At each bottom corner of a wheeled oven stand, this part passes the castor's load into the frame. Measured from the stand's outer corner, the leg's walls run 92 mm along both sides; from there a horizontal bar continues each way, with a bottom flange 40 mm deep. All their undersides are level. The castor's top plate is 80 mm square, with four holes for M8 bolts at 60 × 60 mm, and its centre lies 46 mm in from both sides. On an uneven floor two castors carry the whole 285 kg, so one corner takes 1.4 kN, with the wheel 38 mm off the swivel axis. The floor is washed daily. 800 are needed a year.

The castor sits under an open leg, so something flat has to close the corner and reach the bars. I make it a 4 mm plate of 304, laser-cut and welded to leg and bars. Stiffness goes with thickness cubed: 4 mm is (4/1.5)³ = 19 times as stiff as the frame's 1.5 mm sheet.

The plate runs 175 mm along each side, which is 83 mm past the leg, so the weld ties leg and both bars together. Its ends are 40 mm wide, like the bar flanges. A slanting edge joins them and still leaves 30 mm of plate beyond the inner corner of the castor plate. The four 9 mm holes lie 16 and 76 mm from the sides, which leaves room for the bolt heads beside the leg's walls. Corners are rounded to 3 mm, since mops and hands pass here. The part is flat and symmetrical about its diagonal, so one blank serves all four corners.

The model, in OpenSCAD:

```openscad
// Gusset.

$fn = 96;

HEAVY = 4;
CLEAR_8 = 9;
LEG = 92;
BAR_W = 40;
GUSSET = 175;
CASTOR_PITCH = 60;
CORNER_R = 3;
EPS = 0.01;

module outline() {
    offset(r = CORNER_R)
        offset(delta = -CORNER_R)
            polygon([[0, 0], [GUSSET, 0], [GUSSET, BAR_W], [BAR_W, GUSSET], [0, GUSSET]]);
}

module castor_holes() {
    for (x = [-1, 1], y = [-1, 1])
        translate([LEG / 2 + x * CASTOR_PITCH / 2, LEG / 2 + y * CASTOR_PITCH / 2, -HEAVY - EPS])
            cylinder(d = CLEAR_8, h = HEAVY + 2 * EPS);
}

difference() {
    translate([0, 0, -HEAVY])
        linear_extrude(height = HEAVY)
            outline();
    castor_holes();
}
```
